A finger guard covers the outlet of a cabinet fan. Its rings are carried by four of these, a quarter turn apart. Datum: fan axis and the front face of the fan's ring.
- Rings: twelve, of 2 mm wire, with radii from 14 to 135 mm in steps of 11 mm. Their centres lie 8 mm above the face, and they are joined to this part's front.
- Fixing: one M4 screw at 147.5 mm radius, under a 15 mm washer, down on the face.
- Middle: the four meet there, and no opening may pass a 12 mm finger.
- Load: 10 N pushed on the guard's centre.
- Little air should be blocked.
- Damp air at times, so it must not rust.
- 80,000 a year.

I bend each arm from one length of the same 2 mm wire as the rings, so both weld alike at the crossings. It is a hairpin: two legs 6.6 mm apart, joined by a turn round the screw. The turn leaves 4.6 mm for the M4, and the washer clamps both sides of it.

The legs run 6 mm above the face, right behind the rings. From the outermost ring on they crank down 5 mm at 60°, so the turn lies flat on the face.

In the middle one leg is longer than the other, and each butts on the next arm like a pinwheel. Four identical arms therefore lie in one plane, and the square hole between them is only 4.6 mm wide.

Of the 10 N each leg takes 1.25 N on a lever of at most 140 mm. That gives 175 / 0.785 = 223 MPa, so I use wire drawn hard to 600 MPa. Chrome goes on after welding.

The model, in CadQuery:

```python
"""Guard arm. A hairpin, cranked down to its screw.

z is the fan's axis, and the front face of the fan's ring lies at z = 118 (RING_END), not at 0.
"""

from math import cos, radians, sin
import cadquery as cq

RING_Z = 38
RING_DEPTH = 80
RING_END = RING_Z + RING_DEPTH
BOLT_R = 147.5
WIRE = 2
GUARD_Z = 126
ARM_HALF, CRANK_X, CRANK_R, CRANK_ANGLE = 3.3, 141, 3, 60
ARM_Z, ARM_FOOT_Z = GUARD_Z - WIRE, RING_END + WIRE / 2
CRANK_L = (ARM_Z - ARM_FOOT_Z - 2 * CRANK_R * (1 - cos(radians(CRANK_ANGLE)))) / sin(radians(CRANK_ANGLE))
CRANK_END = CRANK_X - 2 * CRANK_R * sin(radians(CRANK_ANGLE)) - CRANK_L * cos(radians(CRANK_ANGLE))
LEG_ENDS = (WIRE / 2 - ARM_HALF, WIRE / 2 + ARM_HALF)  # each leg butts on the next arm

bend = (CRANK_R * sin(radians(CRANK_ANGLE)), -CRANK_R * (1 - cos(radians(CRANK_ANGLE))))
legs = [
    cq.Workplane("XZ", origin=(0, y, 0))
    .moveTo(end, ARM_Z)
    .lineTo(CRANK_END, ARM_Z)
    .tangentArcPoint(bend)
    .line(CRANK_L * cos(radians(CRANK_ANGLE)), -CRANK_L * sin(radians(CRANK_ANGLE)))
    .tangentArcPoint(bend)
    .lineTo(BOLT_R, ARM_FOOT_Z)
    .wire()
    .val()
    for y, end in zip((ARM_HALF, -ARM_HALF), LEG_ENDS)
]
eye = cq.Edge.makeThreePointArc(
    cq.Vector(BOLT_R, ARM_HALF, ARM_FOOT_Z),
    cq.Vector(BOLT_R + ARM_HALF, 0, ARM_FOOT_Z),
    cq.Vector(BOLT_R, -ARM_HALF, ARM_FOOT_Z),
)
path = cq.Wire.assembleEdges([*legs[0].Edges(), eye, *legs[1].Edges()])

arm = (
    cq.Workplane("YZ", origin=(LEG_ENDS[0], ARM_HALF, ARM_Z))
    .circle(WIRE / 2)
    .sweep(path)
)

result = arm
```
